A sweeping brush under a floor robot turns at 150 rpm, and this part carries it and takes its drive. All heights are above the floor, on the brush's upright axis.

A bronze bush with a 6.02 mm bore reaches from 12.4 to 18.4 mm. Above it, a plastic bearing with a 4.15 mm hole reaches from 23.2 to 30.1 mm. The last pinion has 12 teeth of module 0.5 with a profile shift of +0.25, stands 12 mm from the axis and spans 20.4 to 23.3 mm; the stage must reduce by 3 to 1. The brush hub has a square socket from 8 to 11.4 mm, which narrows from 4.28 mm at its mouth to 4.21 mm at its floor. A 2.2 mm thread-forming screw, 8 long, holds it from below, with its head seated at 6.9 mm.

Torque is 15 mN m in use and 60 if the drive stalls. Dust and hair surround the lower end, where a felt ring with a 5.8 mm bore fills the gap between hub and bush, from 11.4 to 12.4 mm. Each robot has two, so 40,000 are needed a year.

Gear, two journals and square drive can be one moulding, which saves a pressed joint in the torque path. Acetal suits both teeth and journals.

A ratio of 3 to 1 on 12 teeth asks for 36. At 60 mN m the teeth carry 6.7 N, about 20 MPa over their 2.2 mm face. The lower journal tapers from 5.91 to 5.81 mm as mould draft and runs free in the bush. An 8 mm shoulder sits 0.1 mm above the bush and the gear 0.3 mm below the upper bearing, so the spindle floats by 0.4 mm.

The square is 4.2 mm and narrows slightly toward its tip, to enter the hub easily. At 60 mN m its shear stress is about 4 MPa. A 1.75 mm hole from below takes the screw. A second one cores the upper half, and 2 mm of solid material parts them.

The model, in FreeCAD:

```python
"""Brush spindle. Output gear, journals and the square that drives the brush."""

import FreeCAD as App
import Part
from FreeCAD import Vector
from math import acos, cos, pi, radians, sin, tan

RIB_DRAFT = 0.6
PILOT_22 = 1.75
MODULE = 0.5
SHIFT = 0.25
BACKLASH = 0.1
BRUSH_TEETH = 36
FACE = 2.2
BUSH_BORE = 6
BUSH_L = 6
FELT_GAP = 1
BOX_FLOOR = 18.4
BOX_TOP = 28.6
BRUSH_GEAR_Z = BOX_FLOOR + 2.3
SQUARE = 4.2
SQUARE_Z = 8


def outline(w, r, z):
    """A square wire at height z, w across, with corners of radius r."""
    c = w / 2 - r
    arcs = []
    for k, (i, j) in enumerate(((1, 1), (-1, 1), (-1, -1), (1, -1))):
        angles = [(k + t) * pi / 2 for t in (0, 0.5, 1)]
        arcs.append([Vector(i * c + r * cos(a), j * c + r * sin(a), z) for a in angles])
    edges = []
    for arc, following in zip(arcs, arcs[1:] + arcs[:1]):
        edges.append(Part.Arc(*arc).toShape())
        edges.append(Part.LineSegment(arc[2], following[0]).toShape())
    return Part.Wire(edges)


def prism(w, r, z0, z1, draft=RIB_DRAFT):
    """A drafted square: full size at z0, narrower toward z1."""
    inset = abs(z1 - z0) * tan(radians(draft))
    return Part.makeLoft([outline(w - 2 * inset, r - inset, z1), outline(w, r, z0)], True, True)


def cone(d0, d1, z0, z1):
    return Part.makeCone(d0 / 2, d1 / 2, abs(z1 - z0), Vector(0, 0, z0), Vector(0, 0, z1 - z0))


def rod(d, z0, z1):
    return Part.makeCylinder(d / 2, z1 - z0, Vector(0, 0, z0))


def boss(d, root, tip, draft=RIB_DRAFT):
    """A drafted post or core pin that is d across at its tip."""
    return cone(d + 2 * abs(tip - root) * tan(radians(draft)), d, root, tip)


def teeth(module, count, shift):
    """An involute spur gear's face. A wheel (shift < 0) has a tooth on +x, a pinion a gap."""
    pitch = module * count / 2
    base, tip, root = pitch * cos(radians(20)), pitch + module * (0.95 + shift), pitch - module * (1.25 - shift)
    involute = lambda r: tan(acos(base / r)) - acos(base / r)
    half = lambda r: (module * (pi / 2 + 2 * shift * tan(radians(20))) - BACKLASH / 2) / (2 * pitch) + involute(pitch) - involute(max(r, base))
    at = lambda r, a: Vector(r * cos(a), r * sin(a), 0)
    start, edges = max(root, base), []
    radii = (start, (start + tip) / 2, tip)
    for k in range(count):
        mid = 2 * pi * (k + 0.5 * (shift > 0)) / count
        up, down = [at(r, mid - half(r)) for r in radii], [at(r, mid + half(r)) for r in radii[::-1]]
        floor = at(root, mid + pi / count)
        edges.append(Part.Arc(*up).toShape())
        edges.append(Part.LineSegment(up[2], down[0]).toShape())
        edges.append(Part.Arc(*down).toShape())
        edges.append(Part.Arc(down[2], floor, at(start, mid + 2 * pi / count - half(start))).toShape())
    return Part.Face(Part.Wire(edges))


BUSH_Z = BOX_FLOOR - BUSH_L

gear = teeth(MODULE, BRUSH_TEETH, -SHIFT).extrude(Vector(0, 0, FACE))
gear.Placement = App.Placement(Vector(0, 0, BRUSH_GEAR_Z), App.Rotation(Vector(0, 0, 1), 180 / BRUSH_TEETH))

spindle = gear.multiFuse([
    rod(8, BOX_FLOOR + 0.1, BRUSH_GEAR_Z),
    cone(BUSH_BORE - 0.06, BUSH_BORE - 0.19, BRUSH_GEAR_Z, BUSH_Z - FELT_GAP + 0.1),
    prism(SQUARE, 0.6, BUSH_Z, SQUARE_Z),
    boss(3.85, BRUSH_GEAR_Z + FACE, BOX_TOP + 1, 0.5),
]).removeSplitter()
spindle = spindle.cut(rod(PILOT_22, SQUARE_Z, SQUARE_Z + 9.5))
spindle = spindle.cut(rod(PILOT_22, SQUARE_Z + 11.5, BOX_TOP + 1))

result = spindle
Part.show(result)
```
